A shelf rack must bolt onto a cart's four legs, and this part joins the rack's two hoops along one side. Taking y rearward from the wheel axle, the legs end level at z = 535 mm with M6 threads at y = −299 and 234. The hoops are 25 mm tubes, whose legs come down to z = 565 at y = −321 and 313, 2 mm outboard of the cart's legs, and each brings about 300 N. A fabric cover hangs round it, with its end faces at y = −338 and 330 and its side 19 mm outboard of the leg's axis. The rack must come off with ordinary hex keys. Indoors; 400 a year.

The hoops stand outside the legs, by 22 mm in front and 79 mm behind, so the bar works in bending at the rear bolt: 300 N × 79 mm = 24 Nm. A 30 × 30 × 1.5 mm box tube in S235 has about 20 MPa there, with its holes counted. Its height also fills the 30 mm between leg and hoop exactly, and its flat top gives the hoops an easy weld, except at their outer edge: that stands over the tube's rounded corner, with a gap of up to 1.3 mm for the weld to fill.

I saw it to 666 mm, which just fits inside the cover's ends, and its half width of 15 mm stays within the side. At each bolt a 6.6 mm hole goes through both walls, and the upper one is opened to 11.5 mm. The cap screw drops through and clamps only the lower wall, so tightening can't crush the tube. The bar is welded to the hoops and powder coated with them.

CAD program (build123d, mm):

```python
"""Rack bar. y is the brief's; x = 0 is the legs' axis, and z = 0 is the bar's mid-height, at the brief's z = 550."""

from build123d import *

FRONT_POST_Y = -299
REAR_POST_Y = 234
COVER_FRONT = -338
COVER_REAR = 330
CLOTH = 1
RACK_BAR = (30, 1.5)
CLEAR = {2.5: 2.9, 3: 3.4, 4: 4.5, 5: 5.5, 6: 6.6, 8: 9}
UP = (0, 0, 1)
DOWN = (0, 0, -1)
RIGHT = (1, 0, 0)
BACK = (0, 1, 0)
CUT = Mode.SUBTRACT
MACHINED_HOLES = []  # the holes that are drilled, tapped, countersunk or reamed, as the features below are cut


def point(axis, level, spot):
    """The point at a level along an axis: spots are (y, z) across X, (x, z) across Y and (x, y) across Z."""
    u, v = spot
    return {"X": (level, u, v), "Y": (u, level, v), "Z": (u, v, level)}[axis]


def axis_of(way):
    return "XYZ"[[abs(v) for v in way].index(1)]


def facing(origin, way):
    return Location(Plane(origin, z_dir=way))


def outline(points, r=0):
    with BuildSketch() as sketch:
        Polygon(*points, align=None)
        if r:
            fillet(sketch.vertices(), r)
    return sketch.sketch


def window(u0, u1, v0, v1, r=0):
    return outline([(u0, v0), (u1, v0), (u1, v1), (u0, v1)], r)


def push(sketch, axis, start, end, mode=Mode.ADD):
    """Extrudes a sketch along an axis of the piece."""
    start, end = sorted((start, end))
    plane = {"X": Plane.YZ.offset(start), "Y": Plane.XZ.offset(-end), "Z": Plane.XY.offset(start)}[axis]
    extrude([plane.location * face for face in sketch.faces()], end - start, dir=plane.z_dir, mode=mode)


def spin(section, axis="Z", centre=(0, 0), mode=Mode.ADD):
    """Revolves a half section, given as (radius, level) points or as a sketch, about an axis of the piece."""
    sketch = outline(section) if isinstance(section, list) else section
    frame = facing(point(axis, 0, centre), {"X": RIGHT, "Y": BACK, "Z": UP}[axis])
    revolve([frame * Plane.XZ.location * face for face in sketch.faces()], Axis.Z.located(frame), mode=mode)


def machine(way, level, spots, steps, **hole):
    """Cuts holes that enter at a level and run along a way; steps are (diameter, depth) from the mouth inward."""
    axis, sign = axis_of(way), sum(way)
    section = [(0, level), *((d / 2, level + sign * depth) for d, depth in steps), (0, level + sign * steps[-1][1])]
    for spot in spots:
        spin(section, axis, spot, CUT)
        MACHINED_HOLES.append({"at": point(axis, level, spot), "along": way, **hole})


def drill(way, level, spots, d, depth, through=True, **hole):
    machine(way, level, spots, [(d, 0), (d, depth)], d=d, depth=depth, through=through, **hole)


def box_tube(axis, start, end, w, h, wall):
    push(window(-w / 2, w / 2, -h / 2, h / 2, 2 * wall), axis, start, end)
    push(window(wall - w / 2, w / 2 - wall, wall - h / 2, h / 2 - wall, wall), axis, start, end, CUT)


side, wall = RACK_BAR
with BuildPart() as bar:
    box_tube("Y", COVER_FRONT + CLOTH, COVER_REAR - CLOTH, side, side, wall)
    drill(DOWN, side / 2, [(0, FRONT_POST_Y), (0, REAR_POST_Y)], CLEAR[6], side)
    drill(DOWN, side / 2, [(0, FRONT_POST_Y), (0, REAR_POST_Y)], 11.5, wall + 1)  # the screws pass, and clamp the lower wall only

result = bar.part
```
